We need the piece that carries a driven track wheel's axle on the hull wall. Take z = 0 on the wall's outer face, positive outward.

- Wall: 12 mm thick, with an opening 48 high and 54 long. Its top edge is 39 mm above the axle, and the piece must stay below it. Four M5 screws on a 64 mm circle, at 45 degrees, come through it from the gearbox inside and reach 6 mm past the wall. The piece moves 3 mm either way along the opening to tension the track, then is clamped.
- An O-ring lies in the wall round the opening. Its groove is 68.7 × 62.7 mm outside and must stay covered at both ends of travel.
- Axle: two 6004 bearings (20 × 42 × 12) starting at z = -8 and z = 25, and a 20 × 28 × 4 shaft seal at z = 39 to 43.
- Gearbox: a boss 41.94 mm across and 3.8 mm high on its face reaches through the opening into the piece's bore. It centres the gearbox there and keeps the inner bearing in.
- Load: 400 N of weight and 300 N of belt pull, 41 mm outside the wall.

Mud and water reach its outside. 80 a year.

Both bearings and the spigot have to share one axis, so this is a turned part in 6061, with spigot and bores cut in one chucking.

A 42 mm bore runs from the inner end to a floor at z = 37, which stops the outer bearing. The seal sits beyond it in a 28 mm bore. Outside, a 50 mm barrel leaves 4 mm of wall round the outer bearing; the spigot leaves 2.9 mm round the inner one.

The spigot is 47.88 mm, so it slides in the 48 mm opening without rocking. It ends 0.4 mm short of the wall's inner face, so the screws clamp the wall and not the spigot.

The flange is 94 mm across and 6 mm thick, milled to two flats 77 mm apart. That covers the O-ring's groove even with the carrier 3 mm off centre. The four M5 threads are in the flange itself, so no nuts lie in the mud. But they lie inside the O-ring's loop, and the screws reach 6 mm past the wall. In a flange 6 mm thick all over, the threads would run right through, and water could creep along them into the hull once slackening the screws had broken their thread lock. So a step 74 mm across makes the flange 12 mm thick round the barrel, and the threads are blind. They are cut 7 mm deep from the wall's side; the tap drill's point ends at 9.9 mm, which leaves 2.1 mm of solid metal. The step adds 37 g. The screws still get fresh thread lock each time they have been slackened to tension the track, but only to keep them from shaking loose.

The model, in FreeCAD:

```python
"""Axle carrier."""

import math
import FreeCAD as App
import Part
from FreeCAD import Vector

HULL_X = 122
WALL = 12
REAR_BEARINGS_X = (114, 147)
SHOULDER_X = 167
CARRIER_D = 48
CARRIER_CIRCLE = 64
CARRIER_FLANGE = 94
CARRIER_FLATS = 77
CARRIER_STEP, STEP_Z = 74, 12  # thickens the flange over the screws' blind threads
PITCH = {2: 0.4, 2.5: 0.45, 3: 0.5, 4: 0.7, 5: 0.8, 6: 1, 12: 1, 16: 1}
BEARINGS = {"6000": (10, 26, 8), "6004": (20, 42, 12), "6804": (20, 32, 7), "6805": (25, 37, 7), "6904": (20, 37, 9)}
LEAD, SLIP, TIGHT = 0.5, 0.06, 0.01  # lead-in chamfer; play of a located spigot; interference of a bearing's seat (M7)


def R(radius):
    """Marks a corner of an outline as rounded; a plain third figure is a chamfer."""
    return -radius


def outline(*corners):
    """The flat face through corners (x, z), (x, z, chamfer) or (x, z, R(radius))."""
    points, edges, ends = [Vector(c[0], 0, c[1]) for c in corners], [], []
    for k, (corner, p) in enumerate(zip(corners, points)):
        size = corner[2] if len(corner) > 2 else 0
        a = (points[k - 1] - p).normalize()
        b = (points[(k + 1) % len(points)] - p).normalize()
        half = a.getAngle(b) / 2
        back = size if size >= 0 else -size / math.tan(half)
        middle = p - (a + b).normalize() * (size * (1 / math.sin(half) - 1))
        ends.append((p + a * back, middle, p + b * back, size))
    for (start, middle, end, size), following in zip(ends, ends[1:] + ends[:1]):
        if size > 0:
            edges.append(Part.LineSegment(start, end).toShape())
        elif size < 0:
            edges.append(Part.Arc(start, middle, end).toShape())
        edges.append(Part.LineSegment(end, following[0]).toShape())
    return Part.Face(Part.Wire(edges))


def spun(*corners):
    return outline(*corners).revolve(Vector(0, 0, 0), Vector(0, 0, 1), 360)


def tapped(d, deep):
    """A blind thread, with the tap drill two pitches deeper."""
    core, end = (d - PITCH[d]) / 2, deep + 2 * PITCH[d]
    return spun((0, 0), (d / 2, 0), (d / 2, deep), (core, deep), (core, end), (0, end + 0.6 * core))


def axle_carrier_blank():
    bore, floor, end = (BEARINGS["6004"][1] - TIGHT) / 2, REAR_BEARINGS_X[1] + BEARINGS["6004"][2] - HULL_X, SHOULDER_X - 2 - HULL_X
    r = CARRIER_FLANGE / 2
    return spun((bore, 0.4 - WALL, LEAD), (CARRIER_D / 2 - SLIP, 0.4 - WALL, LEAD), (CARRIER_D / 2 - SLIP, 0), (r, 0, LEAD), (r, 6, LEAD),
                (CARRIER_STEP / 2, 6, R(1)), (CARRIER_STEP / 2, STEP_Z, LEAD), (25, STEP_Z, R(1)), (25, end, 1),
                (14, end, LEAD), (14, floor), (bore, floor))


def make_axle_carrier():
    """Holds both bearings and the seal of a rear axle; z = 0 is the hull's outside. Four screws through the gearmotor clamp the wall between the two.
    They are slackened while the jack screw tensions the track; tight, their 24 kN hold 4.8 kN and 150 N m by friction.
    Their threads are blind, so that no water creeps along them into the hull"""
    carrier = axle_carrier_blank()
    width = CARRIER_FLANGE - CARRIER_FLATS / 2
    for y in (CARRIER_FLATS / 2, -CARRIER_FLANGE):
        carrier = carrier.cut(Part.makeBox(2 * CARRIER_FLANGE, width, 6, Vector(-CARRIER_FLANGE, y, 0)))
    thread = tapped(5, 7).translated(Vector(CARRIER_CIRCLE / 2, 0, 0))
    for k in range(4):
        carrier = carrier.cut(thread.rotated(Vector(0, 0, 0), Vector(0, 0, 1), 45 + 90 * k))
    return carrier


result = make_axle_carrier()
Part.show(result)
```
